Where a robot's cable trunk leaves the hollow swivel joint, a clamp must hold it upright on the swivel axis, and this part carries that clamp from the turret's flat iron roof. Taking the swivel axis and the roof's face as datum, the clamp's post ends in a vertical seat 72 mm from the axis, with an M8 thread on a horizontal line 27 mm above the roof. Two M6 threads, 11 mm deep, lie in the roof 94 mm from the axis and 20 mm to each side of the clamp's line; the roof is flat from 75 to 106 mm from the axis, and inside that a shaft seal lies 1 mm below its face. The trunk of 16 cables and hoses twists by ±180° below the clamp, which must not turn with it. The hall is dusty, and 400 are needed a year.

The clamp needs a vertical face and the roof offers a horizontal one, so the part is an angle: 3 mm S235, laser-cut and bent once.

The upright's face toward the axis stands at 72 mm and takes the clamp's post. It has a 9 mm hole 27 mm up and ends at 42 mm, which leaves 10.5 mm of metal above the hole.

The foot points away from the axis, so it stays clear of the trunk. It is 34 mm long and ends 106 mm from the axis, where the flat roof ends on the clamp's line; only its two corners reach a little beyond. Its two 6.6 mm holes lie 22 mm from the upright's face, far enough out for their screw heads to clear the bend and the M8 head.

The trunk tries to twist the bracket about the vertical. The two foot screws, 40 mm apart, resist that as a pair, and the 60 mm width leaves 10 mm from each hole's centre to the edge. The bend has a 3 mm inner radius, equal to the sheet's thickness.

The model, in FreeCAD:

```python
"""Trunk bracket. Holds the harness above the swivel sleeve; x = 0 on its upright leg, which faces the axis."""

import math
import FreeCAD as App
import Part
from FreeCAD import Vector

CLEARANCE = {3: 3.4, 4: 4.5, 5: 5.5, 6: 6.6, 8: 9, 10: 11, 12: 13.5, 16: 17.5, 20: 22}

COVER_THICK = 3
BRACKET_SIZE = (34, 60, 42)
BRACKET_HOLE = 27
BRACKET_SCREWS = [(22, 20), (22, -20)]

t, (long, wide, high) = COVER_THICK, BRACKET_SIZE


def point(x, z):
    """A point of the side outline."""
    return Vector(x, -wide / 2, z)


def bend(r):
    """The middle of a bend of radius r; both bends share the centre (2 t, 2 t)."""
    m = 2 * t - r * math.cos(math.radians(45))
    return point(m, m)


outline = Part.Wire([
    Part.makePolygon([point(2 * t, 0), point(long, 0), point(long, t), point(2 * t, t)]).Edges[0],
    Part.LineSegment(point(long, 0), point(long, t)).toShape(),
    Part.LineSegment(point(long, t), point(2 * t, t)).toShape(),
    Part.Arc(point(2 * t, t), bend(t), point(t, 2 * t)).toShape(),
    Part.LineSegment(point(t, 2 * t), point(t, high)).toShape(),
    Part.LineSegment(point(t, high), point(0, high)).toShape(),
    Part.LineSegment(point(0, high), point(0, 2 * t)).toShape(),
    Part.Arc(point(0, 2 * t), bend(2 * t), point(2 * t, 0)).toShape(),
])
bracket = Part.Face(outline).extrude(Vector(0, wide, 0))

holes = [Part.makeCylinder(CLEARANCE[8] / 2, t + 2, Vector(-1, 0, BRACKET_HOLE), Vector(1, 0, 0))]
holes += [Part.makeCylinder(CLEARANCE[6] / 2, t + 2, Vector(x, y, -1)) for x, y in BRACKET_SCREWS]

result = bracket.cut(holes)
Part.show(result)
```
